A rod keeps each brake of an airliner's landing gear from turning with its wheel. Design the pin that joins rod and brake. Distances are from the brake's flat face.

- The bought brake has a bore 50 mm across and 48 mm deep, then an M24 x 2 thread 34 mm deep.
- The rod's eye lies against that face. It is 34.6 mm thick and has a bronze bush, 50 mm inside and 60 mm outside. It must turn freely and not be clamped.
- The rod pulls or pushes with 315 kN at 0.8 g braking; ultimate factor 1.5.
- It goes in and out from the rod's side, with a common spanner.
- 160 a year.

The pin is a stub held at one end, so bending decides. The rod's force acts 17.5 mm from the brake's face: 315,000 × 17.5 / 12,200 = 452 MPa, or 678 at ultimate. That calls for hardened 42CrMo4 and the full 50 mm diameter all the way into the brake.

The shank is ground to 49.9 mm and is 83 mm long. Its end seats on the floor of the brake's bore, 48 mm deep, which leaves 35 mm under the head. The 34.6 mm rod keeps 0.4 mm of end play however hard the pin is tightened.

The M24 x 2 end, 30 mm long with its 5 mm relief, only keeps the pin in place. The head is a 55 mm hexagon on a 3 mm rim. The rim is 68 mm across, so it overlaps the 60 mm bush and holds the rod itself.

The rod rocks on the shank and its load reverses, which can unscrew a pin that only its thread holds. The brake could then turn with its wheel. So the shank has a groove 8 mm wide and 5 mm deep, centred 38 mm from the brake's face. The brake's maker must add a tapped hole from the side there, as without it nothing locks the pin. It takes an M10 dog-point screw that enters the groove and is set with heat-resistant threadlocker. Its 7 mm point lets the pin back out by about 0.5 mm, a quarter turn, and holds it even if the thread fails. To take the pin out, this screw is removed first, with a 5 mm hex key.

The groove leaves 39.9 mm of diameter, but it lies near the shank's end, where the bending has fallen to about 1,900,000 N mm: 1,900,000 / 6,240 = 305 MPa, or 457 at ultimate, less than at the brake's face. Its corners have 1 mm fillets, as sharp ones could start a crack.

The pin is turned, its hexagon milled, then hardened, ground and zinc plated. Straight after plating it is baked at about 200 °C for 24 hours, as hydrogen from the bath can crack steel this hard.

The model, in CadQuery:

```python
"""Rod pin."""

import math

import cadquery as cq

PLAY = 0.1
EDGE = 1
RELIEF = 5
ROD_BUSH = (50, 60, 34, 0, 0)
BRAKE_X = 192
TOE_X = 157
ROD_PIN_D = ROD_BUSH[0]
ROD_SEAT = 48
ROD_THREAD = (24, 2, 30)
ROD_PIN_HEAD = (68, 14, 55)
ROD_PIN_RIM = 3
LOCK_GROOVE = (38, 8, 5, 1)  # distance from the brake's face, width, depth, fillet


(d, h, flats), top = ROD_PIN_HEAD, TOE_X - BRAKE_X
thread_d, pitch, length = ROD_THREAD
root = thread_d / 2 - 0.75 * pitch

# Hexagon head with its round rim
head = (
    cq.Workplane("XY", origin=(0, 0, top - h))
    .polygon(6, flats / math.cos(math.pi / 6))
    .extrude(h - ROD_PIN_RIM)
    .faces(">Z").workplane()
    .circle(d / 2)
    .extrude(ROD_PIN_RIM)
)

# Shank up to the seat
shank = (
    head.faces(">Z").workplane()
    .circle((ROD_PIN_D - PLAY) / 2)
    .extrude(ROD_SEAT - top)
    .faces(">Z").edges()
    .chamfer(EDGE)
)

# Male thread with its relief and lead
result = (
    shank.faces(">Z").workplane()
    .circle(root)
    .extrude(RELIEF)
    .faces(">Z").workplane()
    .circle(thread_d / 2)
    .extrude(length - RELIEF)
    .faces(">Z").edges()
    .chamfer(pitch)
)

# Groove for the lock screw in the brake's side
lock_z, width, depth, corner = LOCK_GROOVE
groove = (
    cq.Workplane("XY", origin=(0, 0, lock_z - width / 2))
    .circle(ROD_PIN_D)
    .circle((ROD_PIN_D - PLAY) / 2 - depth)
    .extrude(width)
    .edges("%CIRCLE")
    .fillet(corner)
)
result = result.cut(groove)
```
